Design the upper housing of a 4.3 kg lithium battery that is lifted on and off a spraying drone many times a day, in rain and dust. From the middle of the pack's underside, the lower tray's rim is at z = 8: a box of 266 x 172 mm with 12 mm corners, ears 52 mm wide with 8 mm corners out to x = ±165, and lugs 12 mm wide with 4 mm corners out to y = ±92 at x = -80, 0 and 80. Screws enter the tray at (±147, ±18) and, in the lugs, at y = ±87.3. The cells fill 115 x 141 mm, and foam pads press their flat sides against the housing's long walls. The electronics above reach z = 169.7. A carrying strap is screwed through the roof at (0, ±60) into posts that end at z = 170.4. Fixing screws with 9 mm ferrules sit at (±152, 0), and three 10 mm lead grommets at y = -55, -40 and -25, z = 48, in the right end. 500 a year.

A lithium pack wants a housing that does not feed a fire and survives knocks, so I mould it in flame-retardant PC-ABS, 1.6 mm thick with 1° of draft.

The foam pads push steadily on the long walls, and flat walls of that size would bulge. Six hollow bands, 26 mm wide at the foot, 20 mm at the roof and 40 mm from middle to middle, stand 3 mm proud, running up both sides and over the roof. They stiffen the shell without thick sections that would sink.

The strap's screws draw the roof onto the posts inside, so the roof is backed where it lifts the pack.

At the foot a 2.2 mm flange follows the tray's ears and lugs and takes its ten screws. A skirt laps 3 mm down over the tray's rim with 0.3 mm of play, and sheds water past the joint. The ferrules press into the ears. The three lead holes lie across the mould's pull, so they are drilled in a jig.

Silicone closes the rim and grommets close the lead holes, so gas from a failing cell could burst a housing without a vent: 0.1 bar inside already pushes the roof up with over 400 N. A 20 mm hole in the left end, at y = 0 and z = 100, is therefore drilled in the same jig. A self-adhesive waterproof membrane, 32 mm across, covers it from outside. It lets air through, since 30 °C of warming would otherwise build up 0.1 bar by itself. I choose one rated to give way at 0.1 bar; the open hole then passes over 20 litres of gas a second.

The part in CadQuery (millimetres):

```python
"""Battery case."""

import cadquery as cq

ROOT_R = 0.8  # the mouldings' inside corners, half a wall
BATTERY_L = 266
BATTERY_W = 166
BATTERY_H = 172
BATTERY_CORNER = 12
BATTERY_WALL = 1.6
BATTERY_DRAFT = 1
RIB_PITCH, RIB_COUNT, RIB_W, RIB_H, RIB_CORNER, RIB_EDGE = 40, 6, 26, 3, 3, 2.5
BASE_H = 8
EAR_L = 165
EAR_W = 52
EAR_T = 2.2
SKIRT_T = 1.2
SKIRT_H = 3
SIDE_LUGS, SIDE_LUG_W, SIDE_LUG_Y = (-2 * RIB_PITCH, 0, 2 * RIB_PITCH), 12, 92  # in the grooves between the ribs
CASE_SCREWS = [(x, y) for x in (-147, 147) for y in (-18, 18)] + [(x, side * (SIDE_LUG_Y - 4.7)) for x in SIDE_LUGS for side in (-1, 1)]
THUMB_X = 152
FERRULE_D = 9
KEEPER_POST_Y = 60
LEAD_Y, LEAD_Z, LEAD_HOLE = (-55, -40, -25), 48, 10  # plus, data and minus
VENT_Z, VENT_HOLE = 100, 20  # under a membrane that gives way to a failing cell's gas


def rod(d, z0, z1, at):
    return cq.Workplane("XY", origin=(0, 0, z0)).pushPoints(at).circle(d / 2).extrude(z1 - z0)


def rod_x(d, x0, x1, at):
    return cq.Workplane("YZ", origin=(x0, 0, 0)).pushPoints(at).circle(d / 2).extrude(x1 - x0)


def corners(part):
    """The sharp inside corners of a solid."""
    solid = part.val()

    def is_inside_corner(edge):
        faces = edge.ancestors(solid, "Face").Faces()
        if len(faces) != 2:
            return False
        middle = edge.positionAt(0.5)
        n0, n1 = [face.normalAt(middle) for face in faces]
        # a small step off one face and behind the other stays in the material only at an inside corner
        return n0.cross(n1).Length > 0.3 and solid.isInside(middle + (n0 - n1) * 0.05)

    return part.edges().filter(is_inside_corner)


def drafted(length, width, corner, z0, z1, draft, x=0):
    """A solid that rises from a rounded rectangle with draft."""
    outline = cq.Sketch().rect(length, width).vertices().fillet(corner)
    return cq.Workplane("XY", origin=(x, 0, z0)).placeSketch(outline).extrude(z1 - z0, taper=draft)


KEEPER_POSTS = [(0, -KEEPER_POST_Y), (0, KEEPER_POST_Y)]
THUMB_HOLES = [(-THUMB_X, 0), (THUMB_X, 0)]
RIB_X = [(i - (RIB_COUNT - 1) / 2) * RIB_PITCH for i in range(RIB_COUNT)]


def battery_plan(inset=0):
    """The base's box, its ears and its side lugs: length, width, corner and x of each."""
    shapes = [(BATTERY_L, BATTERY_W + 2 * RIB_H, BATTERY_CORNER, 0), (2 * EAR_L, EAR_W, 8, 0), *[(SIDE_LUG_W, 2 * SIDE_LUG_Y, 4, x) for x in SIDE_LUGS]]
    return [(length - 2 * inset, width - 2 * inset, corner - inset, x) for length, width, corner, x in shapes]


def battery_body(inset):
    """The case's ribbed box, or the room in it."""
    band = (
        cq.Workplane("XY", origin=(0, 0, BASE_H))
        .rect(RIB_W - 2 * inset, BATTERY_W + 2 * RIB_H - 2 * inset)
        .extrude(BATTERY_H + RIB_H - inset - BASE_H, taper=BATTERY_DRAFT)
        .edges("not (<Z or >Z)")
        .fillet(RIB_CORNER - inset)
        .faces(">Z")
        .edges()
        .fillet(RIB_EDGE - inset)
    )
    bands = cq.Workplane("XY").pushPoints([(x, 0) for x in RIB_X]).eachpoint(lambda loc: band.val().moved(loc))
    body = (
        drafted(BATTERY_L - 2 * inset, BATTERY_W - 2 * inset, BATTERY_CORNER - inset, BASE_H, BATTERY_H - inset, BATTERY_DRAFT)
        .faces(">Z")
        .edges()
        .fillet(6 - inset)
        .union(bands)
    )
    return corners(body).fillet(ROOT_R + inset)


def battery_rim(outset, height, corner):
    """From the skirt's edge upward: the case's flange, or the room under it."""
    z0 = BASE_H - SKIRT_H
    rim = cq.Workplane("XY")
    for length, width, r, x in battery_plan(-outset):
        rim = rim.add(drafted(length, width, r, z0, z0 + height, 1, x))
    return corners(rim.combine()).fillet(corner)


def battery_case_skin():
    skin = battery_body(0).union(battery_rim(SKIRT_T + 0.4, SKIRT_H + EAR_T, ROOT_R))
    return corners(skin).fillet(SKIRT_T / 2)


def battery_case_moulding():
    # a skirt laps over the base's rim and its bead of silicone
    lap = battery_rim(0.3, SKIRT_H, ROOT_R).faces(">Z").edges().fillet(SKIRT_T / 4)
    return (
        battery_case_skin()
        .cut(lap)
        .cut(battery_body(BATTERY_WALL))
        .cut(rod(3.2, BASE_H, BASE_H + EAR_T, CASE_SCREWS))
        .cut(rod(FERRULE_D, BASE_H, BASE_H + EAR_T, THUMB_HOLES))
        .cut(rod(3.2, BATTERY_H - BATTERY_WALL, BATTERY_H, KEEPER_POSTS))
    )


result = (
    battery_case_moulding()
    .cut(rod_x(LEAD_HOLE, BATTERY_L / 2 - 5, BATTERY_L / 2 + 1, [(y, LEAD_Z) for y in LEAD_Y]))
    .cut(rod_x(VENT_HOLE, -BATTERY_L / 2 - 1, 5 - BATTERY_L / 2, [(0, VENT_Z)]))
)
```
